Fixed 2 mm steel gear pins end in the glass-filled nylon case of a small servo, and the nylon needs protecting from them. The pin enters a boss 7.1 mm across by up to 1.8 mm, including a 0.2 mm chamfer, and the boss has room 2.1 mm deep, the first 0.3 mm of it a widened lead-in. The worst end pushes sideways with 230 N at stall; keep the nylon under about 40 MPa. A steel pinion turns against the same place and must not rub on the plastic, with 0.3 mm available between them. Three go in each servo, so 300,000 a year.

Straight into the nylon, the pin would press with 230 N / (2 x 1.6 mm) = 72 MPa. A bush 4.5 mm across spreads the same force over about 1.4 mm, its 2 mm shank less 0.3 mm of lead-in at each end, and brings it down to 36 MPa, while the boss keeps 1.3 mm of wall.

Brass carries the 72 MPa in the bore and runs well against a steel pinion. At this quantity it comes off a bar lathe complete: turned, knurled on the shank to bite in its seat, and reamed to 2.01 mm so that the pin slips in.

The shank is 2 mm long. A flange 5.3 mm across and 0.3 mm thick gives the pinion a metal face to turn on and sets how deep the bush goes. A countersink at the flange guides the pin in during assembly.

CAD program (CadQuery, mm):

```python
"""Pin bush."""

import cadquery as cq

BUSH_BORE = 2.01
EDGE = 0.15
LEAD_IN = 0.3
BUSH_D = 4.5
BUSH_L = 2
BUSH_FLANGE_D = 5.3
BUSH_FLANGE_T = 0.3


def turned(points):
    """A half section, given as (diameter, z), revolved about an upright axis."""
    return (
        cq.Workplane("XZ")
        .polyline([(d / 2, z) for d, z in points])
        .close()
        .revolve(360, (0, 0), (0, 1))
    )


def make_pin_bush():
    """Flange above z = 0, shank below. The shank is knurled to bite in its seat, and drawn plain"""
    return turned([
        (BUSH_BORE, -BUSH_L),
        (BUSH_D - 2 * EDGE, -BUSH_L),
        (BUSH_D, -BUSH_L + LEAD_IN),
        (BUSH_D, 0),
        (BUSH_FLANGE_D, 0),
        (BUSH_FLANGE_D, BUSH_FLANGE_T),
        (BUSH_BORE + 2 * LEAD_IN, BUSH_FLANGE_T),
        (BUSH_BORE, BUSH_FLANGE_T - LEAD_IN),
    ])


result = make_pin_bush()
```
